- Block on a robot's base that catches a swinging stop lever. 400 a year, outside the seals, in dust and splashes.
- Datum: the lever's pin, Ø16, which stands 29 mm up from a milled pad; x points away from the robot's axis.
- Pad: x = −41 to 21, y = ±93. It has two M16 threads at x = −9, y = ±55, right through its 27 mm of iron into a cable tunnel.
- The lever is 20 mm plate, up to 0.85 mm over size, and 34 mm wide, with a round eye. It points to −x.
- Swinging either way, it must meet a round buffer of Ø16 at 16°, touching 18 mm from the pin, and a solid face at 20°.
- A turning dog then pushes its nose with 57 kN, about 72 mm from the pin.
- The dog passes at x = −63; other turning parts pass 70 mm above the pad.

The lever's push is levered up where it lands: 57 × 72 / 36 gives about 110 kN. The block gives it a solid flank of about 23 × 20 mm on each side, so the pressure is about 240 MPa, which C45 bears.

The block is sawn from flat bar, 60 wide and 35 high, with its ends square, 180 mm apart. Milling from below gives it two crossing notches at ±20°, a round room for the lever's eye, and two pockets that shut the buffers in.

The notch is 21 mm high, so plate as rolled still swings freely. A blind hole in its roof holds the pin's upper end. The pin is thus held above and below the lever, and its load of about 55 kN is shared by two sections, since dowels hold the block itself.

Two M16 screws clamp 19 mm of steel, with their heads sunk flush in the top. Alone, they wouldn't hold the block: the lever pushes it sideways with about 110 kN, and even at 130 kN of preload each and a friction of 0.15 they hold only 2 × 130 × 0.15 = 39 kN. The other 70 kN would come on the pin's upper end, and bend it at over 2000 MPa, which breaks it. So two hardened dowels of Ø16 × 32 hold it, at x = −25, y = ±70, pressed 16 mm into the pad and standing in 16.1 mm holes, 17 mm deep, in the block's underside. Each takes 60 kN at most: 60,000 / 201 = 300 MPa of shear in the dowel, and 60,000 / (16 × 16) = 235 MPa on the pad's iron, which both bear. The base's designer is asked for the two holes in the pad, reamed to Ø16 and 16 mm deep. The ends are square because a mitre of 30° would leave only 2 mm of steel outside the tops of the block's holes, and a square end leaves 90 − 70 − 8 = 12 mm. The front face, at x = −39, stays 24 mm clear of the dog.

The model, in FreeCAD:

```python
"""J1 stop."""

import FreeCAD as App
import Part
from FreeCAD import Vector

UP = Vector(0, 0, 1)
CLEAR = {3: 3.4, 4: 4.5, 5: 5.5, 6: 6.6, 8: 9, 10: 11, 12: 13.5, 16: 17.5}
SPOT = {4: 8, 5: 10, 6: 11, 8: 15, 10: 18, 12: 20, 16: 26}
STOP_W, STOP_L, STOP_H = 60, 180, 35
STOP_BACK, STOP_SCREW_Y = 21, 55                # from the lever's pin to the block's back, and to each side to its screws
STOP_DOWELS = ((-25, -70), (-25, 70))           # from the lever's pin; they hold the block against the lever's push
STOP_PLATE = 20
STOP_PIN = 16
LEVER_W = 34
LEVER_TAPER = (50, 61)
LEVER_SWING, LEVER_LANDS = 16, 20               # the lever swings aside and meets a buffer with J1 just past 180 degrees, and the block itself at 182
ROD_D, ROD_ALONG = 16, 18                       # these buffers, and where along the lever they touch, short of the flank that it lands on
STOP_MIDDLE = STOP_BACK - STOP_W / 2
STOP_GRIP, STOP_NOTCH = 19, STOP_PLATE + 1       # the lever is plate as rolled, up to 0.85 over its size


def drilled(x, y, z0, z1, d):
    return Part.makeCylinder(d / 2, z1 - z0, Vector(x, y, z0))


def reamed(x, y, z, d, depth):
    """A reamed hole that goes up from z, and the end of its drill beyond."""
    return [drilled(x, y, z - 0.5, z + depth, d), drilled(x, y, z - 0.5, z + depth + 1.5, d - 0.5)]


block = Part.makeBox(STOP_W, STOP_L, STOP_H, Vector(STOP_BACK - STOP_W, -STOP_L / 2, 0))
tools = []

# screws and counterbores
for y in (-STOP_SCREW_Y, STOP_SCREW_Y):
    tools.append(drilled(STOP_MIDDLE, y, -1, STOP_H + 1, CLEAR[16]))
    tools.append(drilled(STOP_MIDDLE, y, STOP_GRIP, STOP_H + 1, SPOT[16]))

# buffer pockets and notches
notch_l = LEVER_TAPER[0] + LEVER_W / 2
for way in (1, -1):
    rod = App.Rotation(UP, way * LEVER_SWING).multVec(Vector(-ROD_ALONG, -way * (LEVER_W + ROD_D) / 2, 0))
    tools.append(drilled(rod.x, rod.y, -1, STOP_NOTCH, ROD_D))
    notch = Part.makeBox(notch_l, LEVER_W, STOP_NOTCH + 1, Vector(-notch_l, -LEVER_W / 2, -1))
    tools.append(notch.rotated(Vector(0, 0, 0), UP, way * LEVER_LANDS))      # the lever lands flat on one flank or the other

# room for the eye, and pin hole
tools.append(drilled(0, 0, -1, STOP_NOTCH, LEVER_W + 2))
tools += reamed(0, 0, STOP_NOTCH, STOP_PIN, 8.5)

# dowel holes
for x, y in STOP_DOWELS:
    tools += reamed(x, y, 0, STOP_PIN + 0.1, 17)      # with play, as the pin locates the block

result = block.cut(tools).removeSplitter()
Part.show(result)
```
